In a vane actuator, a fixed wall must divide the round air chamber between its two inlets. The chamber is 20 mm in bore and 20 mm long with 2 mm corners, and a 9 mm hub turns at its centre; with the wall's centreline as zero, the inlets, 0.45 and 0.5 mm in diameter, open in one end corner at 9 mm radius and ±30 degrees, and both end walls have 2.03 mm holes, 2.8 mm deep, at 6.6 mm radius and ±26 degrees. A closed rubber band, 1 mm wide and 1.5 mm deep, has to run round all four edges of the wall; pressure of 0.7 MPa from either side loads it with 77 N, in greased air up to 60 °C, and 3,000 are needed a year.

The shape is a wedge with a groove all round, which a mould gives in one shot. Glass-filled PBT is stiff and keeps its size in grease and damp air.

Two 2 mm dowel pins, 24 mm long, are moulded in and stand out 2.15 mm at each end, 2 mm of it in the holes provided. One pin would let the wall pivot; two lock it. Four pin ends share 77 N, about 6 MPa of shear on average.

The body stays 0.15 mm clear of the chamber and 0.25 mm clear of the hub, so only rubber touches. It is 10 mm wide at the pins, which leaves at least 0.7 mm of plastic round each. From there the flanks slope in towards the bore and pass clear of the inlets. The groove is 1.3 mm wide and nominally 1.3 mm deep below the chamber's surfaces, so the band is squeezed by 0.2 mm and has room to spread. The halves taper by 0.6 degrees from mid-length, where the mould parts.

CAD program (CadQuery, mm):

```python
"""Stopper."""

from math import cos, radians, sin, tan
import cadquery as cq

DRAFT = 0.6
BORE_D = 20
HUB_D = 9
CHAMBER_L = 20
CORNER_R = 2                            # the chamber's; the seal's corners follow it and lead it into the bore
STOPPER_PLAY, NOSE_PLAY = 0.15, 0.25                                                # to the chamber and to the hub
STOPPER_FLANK = ((3.3, 2.9), (5.2, 5), (6.6, 5), (10, 2))                           # the heels stand clear of the orifices
PIN_D = 2
PIN_R = 6.6
PIN_ANGLES = (26, -26)
SEAL_GROOVE_W = 1.3
SEAL_DEPTH = 1.3


def polar(r, angle):
    return r * cos(radians(angle)), r * sin(radians(angle))


def chamber_space(inset):
    """The chamber, less inset at its bore and both ends; its middle is at z = 0."""
    return (
        cq.Workplane("XY")
        .cylinder(CHAMBER_L - 2 * inset, BORE_D / 2 - inset)
        .edges("%CIRCLE")
        .fillet(CORNER_R - inset)
    )


def seal_seat():
    """The stopper's core, which its seal is stretched round."""
    nose, back, end = HUB_D / 2 + SEAL_DEPTH, BORE_D / 2 - SEAL_DEPTH, CHAMBER_L / 2 - SEAL_DEPTH
    lean = end / 2 * tan(radians(DRAFT))
    return (
        cq.Workplane("XZ")
        .polyline([(nose - lean, 0), (nose + lean, -end), (back - lean, -end), (back + lean, 0), (back - lean, end), (nose + lean, end)])
        .close()
        .extrude(SEAL_GROOVE_W, both=True)
        .edges("|Y")
        .edges("<Z or >Z")
        .fillet(CORNER_R - SEAL_DEPTH)
    )


# A cheek on each side of the seal's groove
flanks = [(x, -y) for x, y in STOPPER_FLANK] + list(STOPPER_FLANK[::-1])
cheeks = (
    cq.Sketch()
    .polygon(flanks + flanks[:1])
    .circle(BORE_D / 2 - STOPPER_PLAY, mode="i")
    .circle(HUB_D / 2 + NOSE_PLAY, mode="s")
    .push([(BORE_D / 2, 0)])
    .rect(BORE_D, SEAL_GROOVE_W, mode="s")
    .reset()
)
pin_holes = (
    cq.Workplane("XY")
    .pushPoints([polar(PIN_R, a) for a in PIN_ANGLES])
    .circle(PIN_D / 2)
    .extrude(CHAMBER_L / 2, both=True)
)
stopper = (
    cq.Workplane("XY")
    .placeSketch(cheeks)
    .extrude(CHAMBER_L / 2, taper=DRAFT)
    .intersect(chamber_space(STOPPER_PLAY))
    .mirror("XY", union=True)
    .union(seal_seat())
    .cut(pin_holes)
)

result = stopper
```
